A robot arm's shoulder turns about an upright axis on a fixed base. If the control fails, this part must catch it near 171° each way and pass the blow to a buffer. All sizes are from the axis and from the level flange that the part slides on.

- Room: a ring between radii 52 and 65 mm, under a turning rim 42 mm above the flange. Screw heads in the flange are sunk 0.5 mm.
- Shoulder: a groove in that rim, 11.6 mm wide at 58 mm radius, with its floor at 50 mm. Its closed ends strike the part.
- Buffers: one on each side, between radii 55.8 and 64.8 mm and 41 mm high. Their free ends leave 99° of the ring.
- Load: 14 kN along the groove, 180 J, with up to 20 mm of sliding.
- Dry, closed room; 400 a year.

The part has to slide freely, yet take 14 kN on whatever reaches into the groove. I make it a 100° ring segment with an upright horn, so it fills the space between the buffers and squeezes them slightly.

The segment runs from radius 52.3 to 64.7 mm, which leaves 0.3 mm to each wall. It is 41.5 mm high, 0.5 mm under the rim. The blow lands above the buffer and tries to tip the part; the rim holds it down, and the long segment spreads that force.

The horn is 11 mm thick and 8 mm high, with 0.3 mm at each side of the groove and 0.5 mm under its floor. The load acts about 4.25 mm above its root: 14,000 x 4.25 / 131 mm³ gives 455 MPa in bending, before any notch effect. Plain C45 would bend, so I mill horn and segment as one from quenched and tempered 42CrMo4, and blacken it. The sharp root needs a crash test.

The part in FreeCAD (millimetres):

```python
"""J1 stop."""

import FreeCAD as App
import Part
from FreeCAD import Vector

J1_STOP = {"inner": 52.3, "outer": 64.7, "half_angle": 50, "high": 41.5}
HORN_R = 58
HORN_D = 11
HORN_HIGH = 8


def segment(s):
    """A length of ring about the shoulder's upright axis, with its middle on +y; z = 0 is the flange that it slides on."""
    sector = Part.makeCylinder(s["outer"], s["high"], Vector(0, 0, 0), Vector(0, 0, 1), 2 * s["half_angle"])
    sector.rotate(Vector(0, 0, 0), Vector(0, 0, 1), 90 - s["half_angle"])
    return sector.cut(Part.makeCylinder(s["inner"], s["high"]))


horn = Part.makeCylinder(HORN_D / 2, HORN_HIGH, Vector(0, HORN_R, J1_STOP["high"]))

result = segment(J1_STOP).fuse(horn).removeSplitter()
Part.show(result)
```
